An ultrasonic ranger has to stand upright on a micro servo and pan 90 degrees to each side. Design the piece between them. Datum: top of the servo's spline, on its axis; the ranger looks toward -y, z up, in mm.

- Spline: 20 teeth, 4.9 over the tips, 4.4 at the roots, 4 long, with a central hole for a 2 mm screw. The servo's case begins at z -4.
- Ranger board: 45 x 20.5, its middle at z 22.5, its back at y -10. Holes of 1.8, 41 x 17 apart.
- On the board's back are chips 1.5 high and, at z 10 to 16, a socket 12.4 wide. With its plug it reaches 10 back.
- Cables rise 30 from the axis, and nothing may touch them in the sweep.
- The ranger weighs about 10 g. The servo stalls at 0.13 N m.
- 30,000 a year, built by school pupils.

The fine spline, the upright face and the foot come out of one mould in ABS, with a slide from below for the socket.

The socket is 7.4 mm across and 3 mm deep, so it stays 1 mm above the servo's case. It copies the 20 teeth with 0.04 mm of play and has a conical lead-in. At stall the teeth carry 130/2.3 = 56 N on about 12 mm², under 5 MPa. A 2.2 mm hole passes the central screw.

The face is a 2 mm plate, 50 mm wide and 34 mm high, on a neck of 32 mm. Its corners turn at 26 mm from the axis, inside the cables. Four standoffs, 2.5 mm high, keep the ranger's chips 1 mm off the plate. A window of 16 x 10 mm lets the socket and its plug through to the back.

The foot is drafted toward the rear and the standoffs taper toward the front, because the mould's halves part at the back of the plate.

The part in CadQuery (millimetres):

```python
"""Sensor holder."""

import math
import cadquery as cq

M2_CLEAR = 2.2
DRAFT = 1
SLOPE = math.tan(math.radians(DRAFT))
SPLINE_D = 4.9
SPLINE_ROOT = 4.4
SPLINE_TEETH = 20
HOLDER_W, HOLDER_H, HOLDER_T, HOLDER_BACK, NECK_W, NECK_H, FOOT_BACK = 50, 34, 2, 5.5, 32, 10, 5
HOLDER_WINDOW, HOLDER_WINDOW_Z = (16, 10), 12
SOCKET_D, SOCKET_DEPTH, SPLINE_PLAY = 7.4, 3, 0.04
RANGER_Z = 22.5
RANGER_HOLES = (41, 17)
RANGER_HOLE_D = 1.8
STANDOFF_D, STANDOFF_H = 4, 2.5


def polar(radius, degrees):
    return radius * math.cos(math.radians(degrees)), radius * math.sin(math.radians(degrees))


def spline(play):
    """The 20-tooth spline of an SG90 servo."""
    step = 360 / SPLINE_TEETH
    tooth = ((SPLINE_ROOT, -0.38), (SPLINE_D, -0.12), (SPLINE_D, 0.12), (SPLINE_ROOT, 0.38))
    return [polar((d + play) / 2, (k + part) * step) for k in range(SPLINE_TEETH) for d, part in tooth]


front = HOLDER_BACK + HOLDER_T

# Upright plate on a narrower neck, with the window for the ranger's socket
window = (
    cq.Workplane("XZ").workplane(offset=HOLDER_BACK)
    .center(0, HOLDER_WINDOW_Z)
    .rect(*HOLDER_WINDOW)
    .extrude(HOLDER_T)
    .edges("|Y").fillet(1.5)
)
holder = (
    cq.Workplane("XZ").workplane(offset=HOLDER_BACK)
    .polyline([
        (-NECK_W / 2, 0), (NECK_W / 2, 0), (NECK_W / 2, NECK_H), (HOLDER_W / 2, NECK_H),
        (HOLDER_W / 2, HOLDER_H), (-HOLDER_W / 2, HOLDER_H), (-HOLDER_W / 2, NECK_H), (-NECK_W / 2, NECK_H),
    ])
    .close()
    .extrude(HOLDER_T)
    .edges("|Y")
    .edges(cq.selectors.BoxSelector((-NECK_W / 2 - 1, -front - 1, NECK_H - 1), (NECK_W / 2 + 1, 0, NECK_H + 1)))
    .fillet(1.5)
    .cut(window)
)

# Foot, drafted toward the rear
narrow = NECK_W / 2 - SLOPE * (HOLDER_BACK + FOOT_BACK)
foot = (
    cq.Workplane("XY")
    .polyline([(-NECK_W / 2, -HOLDER_BACK), (NECK_W / 2, -HOLDER_BACK), (narrow, FOOT_BACK), (-narrow, FOOT_BACK)])
    .close()
    .extrude(HOLDER_T + 1)
    .edges("|Z and >Y").fillet(2)
)
fall = 0.7 * SLOPE
top = (
    cq.Workplane("YZ")
    .polyline([
        (-HOLDER_BACK, HOLDER_T + fall * HOLDER_BACK), (FOOT_BACK, HOLDER_T - fall * FOOT_BACK),
        (FOOT_BACK, NECK_H), (-HOLDER_BACK, NECK_H),
    ])
    .close()
    .extrude(NECK_W / 2, both=True)
    .edges("|X").edges("<Y").edges("<Z").fillet(0.8)
)
holder = holder.union(foot).cut(top)
holder = holder.edges("|X").edges("<Z").edges("<Y").fillet(1.5)

# Four standoffs, on the hole pattern of an HC-SR04
standoffs = (
    cq.Workplane("XZ").workplane(offset=front)
    .center(0, RANGER_Z)
    .rarray(*RANGER_HOLES, 2, 2)
    .circle(STANDOFF_D / 2 + 0.1)
    .extrude(STANDOFF_H, taper=2 * DRAFT)
)
ranger_holes = (
    cq.Workplane("XZ")
    .center(0, RANGER_Z)
    .rarray(*RANGER_HOLES, 2, 2)
    .circle(RANGER_HOLE_D / 2)
    .extrude(front + STANDOFF_H + 1)
)
holder = holder.union(standoffs).cut(ranger_holes)

# Socket for the SG90 spline, its lead-in and the screw hole
socket = cq.Workplane(obj=cq.Solid.makeCone(
    SOCKET_D / 2 - SLOPE * SOCKET_DEPTH, SOCKET_D / 2, SOCKET_DEPTH, pnt=cq.Vector(0, 0, -SOCKET_DEPTH)
))
teeth = (
    cq.Workplane("XY", origin=(0, 0, -SOCKET_DEPTH))
    .polyline(spline(SPLINE_PLAY))
    .close()
    .extrude(SOCKET_DEPTH)
)
lead_in = cq.Workplane(obj=cq.Solid.makeCone(
    SPLINE_D / 2 + 0.2, SPLINE_ROOT / 2 - 0.1, 0.55, pnt=cq.Vector(0, 0, -SOCKET_DEPTH)
))
screw_hole = cq.Workplane("XY").circle(M2_CLEAR / 2).extrude(HOLDER_T + 1)

result = holder.union(socket).cut(teeth).cut(lead_in).cut(screw_hole)
```
